Four arms of a 6.2 kg quadcopter meet at its hub, and this piece clamps them from below against a plate above. With the hub's centre as datum, the arms lie on the diagonals, start at 26 mm radius and are 20 wide and 8 thick; each has M4 bolts at 33 and 53 mm radius. Spacers of 10 mm diameter bear on the underside at the outer bolts. A hard landing pushes each arm up with 183 N at 280 mm radius. Four M3 button heads, 5.7 mm across on a 30.5 mm square above, must be reached with a hexagon key from below. Every gram shortens the flight; 150 are needed a year.

The landing load turns each arm about its outer bolt, so the inner one pulls with 183 x 227 / 20 = 2.1 kN. The clamp has to be stiff, flat and light, which suits carbon-epoxy sheet, drilled and routed with no tooling.

I make it a 90 mm square, 3 thick, with 8 mm corners. That leaves about 5 mm of laminate outside each outer hole and carries the whole face of the 10 mm spacers. All eight arm holes are 4.5 mm. Four more of 4.5 mm on the 30.5 mm square let a key through to the bolts above, but not their heads. A 30 mm hole in the middle, where no bolt or arm bears, takes out about 3 g.

The part in FreeCAD (millimetres):

```python
"""Lower plate."""

import FreeCAD as App
import Part
from FreeCAD import Vector
from math import cos, radians, sin

SIDES = (1, -1)
M4_FREE = 4.5
PLATE_T = 3
ARM_BOLT_R = (33, 53)
HUB_HALF = 45
HUB_CORNER = 8
STACK = 30.5


def both(*points):
    """Each point and its mirror image across the centre line."""
    return [(x, side * y) for x, y in points for side in SIDES]


def grid(dx, dy):
    return both((-dx / 2, dy / 2), (dx / 2, dy / 2))


def ring(d, count, start=0):
    return [(d / 2 * cos(a), d / 2 * sin(a)) for a in (radians(start + k * 360 / count) for k in range(count))]


def holes(d, points):
    return [Part.makeCylinder(d / 2, PLATE_T + 2, Vector(x, y, -1)) for x, y in points]


CENTRE = [(0, 0)]
INNER_BOLTS, OUTER_BOLTS = (ring(2 * r, 4, 45) for r in ARM_BOLT_R)

piece = Part.makeBox(2 * HUB_HALF, 2 * HUB_HALF, PLATE_T, Vector(-HUB_HALF, -HUB_HALF, 0))
corners = [e for e in piece.Edges if abs(e.CenterOfMass.z - PLATE_T / 2) < 0.01]
piece = piece.makeFillet(HUB_CORNER, corners)

piece = piece.cut(holes(M4_FREE, INNER_BOLTS + OUTER_BOLTS))
piece = piece.cut(holes(30, CENTRE))
piece = piece.cut(holes(M4_FREE, grid(STACK, STACK)))  # a key reaches the M3 button heads above

result = piece
Part.show(result)
```
